- Carries a mower's blade motor and slides 35 mm up and down in the chassis to set the cutting height.
- Datum: blade axis; z up from the blade's underside; y to the rear.
- Motor: 57 mm across, 55 long, 0.5 kg; face at z = 22.5; pilot 22 x 2; four M4 on a 38 circle; 1 mm gasket. Shaft seal 10 x 18 x 4. Blade hub ends at z = 14.
- Sleeve: eight ribs on a 64.7 circle, at z = 56 to 125 when lowest, 21 to 90 when highest. Slots: 4.8 wide behind, 18.4 at each side.
- Springs: at x = ±44.5, round posts up to 9.5 across, up to 11 N each.
- Locking cam: 4 thick, its upper edge bevelled at 45° down to a 0.4 land; underside at z = 118 when lowest, 83 when highest, in 5 mm steps; edge 41 behind the axis when locked, 47 when free.
- Stops: the chassis deck under the rack, at z = 78.5 when lowest; washers 15 across on the posts, over the ears, at z = 113 when highest.
- Below, at z = 12: a guard with four screws on a 55 circle and two pegs at (±25.5, 10.5), and a bellows cuff 7 long.
- Grounding: 78 N upward. Damp. 10,000 a year.

This is a cup, slide and rack in one, so it needs a stiff plastic that wears well: nylon with 30% glass, moulded.

The outside is a 64 mm cylinder without draft, formed by two slides, so the play in the sleeve stays 0.7 mm at every height. That leaves room for nylon's swelling in damp air. The draft is all inside, where the wall thins from 2.8 to about 1.8 mm.

The motor's pilot lands on its own seat, which squeezes the gasket to 0.8 mm whatever the screw torque. The lip seal sits below it.

Two forked ears, 4 mm thick, take the springs evenly and pass round the posts. The rack has eight steps. Each tooth has a flat top that the springs press against the cam, and a slope that guides the cam in. Grounding and the two springs load a tooth with up to 78 + 2 x 11 = 100 N. At its root it is 4.4 x 4.5 mm: 100 / 19.8 = 5 MPa in shear, and with the load 1.75 mm out, 175 / 14.9 = 12 MPa in bending.

A skirt below carries the bellows, with bosses for the guard inside it.

The model, in CadQuery:

```python
"""Motor support. A cup with two forked ears for the springs, a rack for the eccentric, and a skirt for the bellows and the movable guard."""

import math
import cadquery as cq

WALL = 2.5  # thickness of the chassis deck
PIN_DRAFT = math.tan(math.radians(0.6))
CORNER = 1.25
ROOT = 1
DECK_Z = 101  # underside of the chassis deck, over the ground
DECK_TOP = DECK_Z + WALL
PILOT_D = 22
SEAL_D, SEAL_OD, SEAL_WIDE = 10, 18, 4  # radial shaft seal 10 x 18 x 4
CUT_LOW = 25
CUT_HIGH = 60
CUT_STEP = 5
BLADE_HUB_TOP = 14
SUPPORT_R, SUPPORT_SKIRT, SUPPORT_FOOT, SUPPORT_RIM, BLADE_MOTOR_Z = 32, 12, 18.5, 113, 22.5
BLADE_MOTOR_D = 57
BLADE_MOTOR_PCD = 38
PILOT_SEAT = BLADE_MOTOR_Z - 2  # the motor's pilot lands here, which sets the gasket's squeeze
POST_REACH, EAR_LONG, EAR_WIDE, EAR_THICK = 44.5, 7, 18, 4
CAM_Z = 143  # underside of the locking cam, over the ground
RACK_TIP, RACK_ROOT, RACK_WIDE, RACK_LEAD = 44.7, 40.8, 4.4, 0.6
DISH_PCD = 55
DISH_PEG = (25.5, 10.5)


def ear_section(inset):
    """The ear's rounded section, set in by inset."""
    return cq.Sketch().rect(EAR_WIDE - 2 * inset, EAR_THICK - 2 * inset).vertices().fillet(0.5)


def post(d, root, tip):
    """A drafted boss or core pin along Z, d across at its tip."""
    long = abs(tip - root)
    return cq.Solid.makeCone(d / 2 + long * PIN_DRAFT, d / 2, long, cq.Vector(0, 0, root), cq.Vector(0, 0, tip - root))


def pilot(d, mouth, floor):
    """The cored hole for a tapping screw of that diameter."""
    return post(0.8 * d - 2 * abs(floor - mouth) * PIN_DRAFT, mouth, floor)


def rack_section():
    """The rack (y, z). Each tooth has a flat top, which the springs press against the cam, and a slope by which the cam finds its step."""
    foot, top = DECK_TOP - CUT_LOW, CAM_Z - CUT_LOW + CUT_STEP
    tooth = [(RACK_TIP, -RACK_LEAD), (RACK_TIP - RACK_LEAD, 0), (RACK_ROOT, 0), (RACK_ROOT, CUT_STEP - RACK_LEAD - (RACK_TIP - RACK_ROOT))]
    teeth = [(y, CAM_Z - height + z) for height in range(CUT_HIGH, CUT_LOW - 1, -CUT_STEP) for y, z in tooth]
    return [(SUPPORT_R - 1.5, foot), (RACK_TIP - ROOT, foot), (RACK_TIP, foot + ROOT), *teeth, (RACK_TIP, top - RACK_LEAD), (RACK_TIP, top + 1), (SUPPORT_R - 1.5, top + 1)]


floor, r = BLADE_MOTOR_Z - 0.8, SUPPORT_R

rack = cq.Workplane("YZ").polyline(rack_section()).close().extrude(RACK_WIDE / 2, both=True)

# forked ears
fork = (
    cq.Workplane("XY", origin=(POST_REACH + 10, 0, SUPPORT_RIM))
    .slot2D(30, 10)
    .extrude(-EAR_THICK)
)
ear = (
    cq.Workplane("YZ", origin=(r - 4, 0, SUPPORT_RIM - EAR_THICK / 2))
    .placeSketch(
        ear_section(0),
        ear_section(0.22).moved(cq.Location(cq.Vector(0, 0, POST_REACH + EAR_LONG - (r - 4)))),
    )
    .loft(ruled=True)
    .cut(fork)
)

# cup and skirt
cup_points = [
    (0, BLADE_HUB_TOP + 1),
    (11.2, BLADE_HUB_TOP + 1),
    (11.3, SUPPORT_FOOT),
    (r - 2.3, SUPPORT_FOOT),
    (r - 2.2, SUPPORT_SKIRT),
    (r - 0.6, SUPPORT_SKIRT),
    (r, SUPPORT_SKIRT + 0.6),
    (r, SUPPORT_RIM),
    (0, SUPPORT_RIM),
]
support = (
    cq.Workplane("XZ")
    .polyline(cup_points)
    .close()
    .revolve(360, (0, 0, 0), (0, 1, 0))
    .edges("%CIRCLE")
    .edges(">>Z[-2]")
    .fillet(CORNER)
    .union(rack)
    .union(ear)
    .union(ear.rotate((0, 0, 0), (0, 0, 1), 180))
)

# screw bosses and pegs for the dish
screws = cq.Workplane("XY").polarArray(DISH_PCD / 2, 0, 360, 4)
pegs = cq.Workplane("XY").pushPoints([DISH_PEG, (-DISH_PEG[0], DISH_PEG[1])])
support = (
    support
    .union(screws.eachpoint(lambda loc: post(7, SUPPORT_FOOT + 1, SUPPORT_SKIRT).moved(loc)))
    .cut(screws.eachpoint(lambda loc: pilot(3.5, SUPPORT_SKIRT, floor - 1.4).moved(loc)))
    .union(pegs.eachpoint(lambda loc: post(6.2, SUPPORT_FOOT + 1, SUPPORT_SKIRT).moved(loc)))
    .cut(pegs.eachpoint(lambda loc: post(3.1, SUPPORT_SKIRT, SUPPORT_FOOT).moved(loc)))
)

# motor, its pilot, the shaft seal and the motor's screws
motor = (
    cq.Workplane(obj=post(BLADE_MOTOR_D + 1.4, SUPPORT_RIM + 0.1, floor))
    .faces("<Z")
    .edges()
    .fillet(CORNER)
)
seat = cq.Workplane("XY", origin=(0, 0, floor))
support = (
    support.cut(motor)
    .copyWorkplane(seat)
    .hole(PILOT_D + 0.1, floor - PILOT_SEAT)
    .copyWorkplane(seat)
    .hole(SEAL_OD, floor - PILOT_SEAT + SEAL_WIDE)
    .copyWorkplane(seat)
    .hole(SEAL_D + 3, floor)
    .copyWorkplane(seat)
    .polarArray(BLADE_MOTOR_PCD / 2, 45, 360, 4)
    .hole(4.5, floor)
)

result = support
```
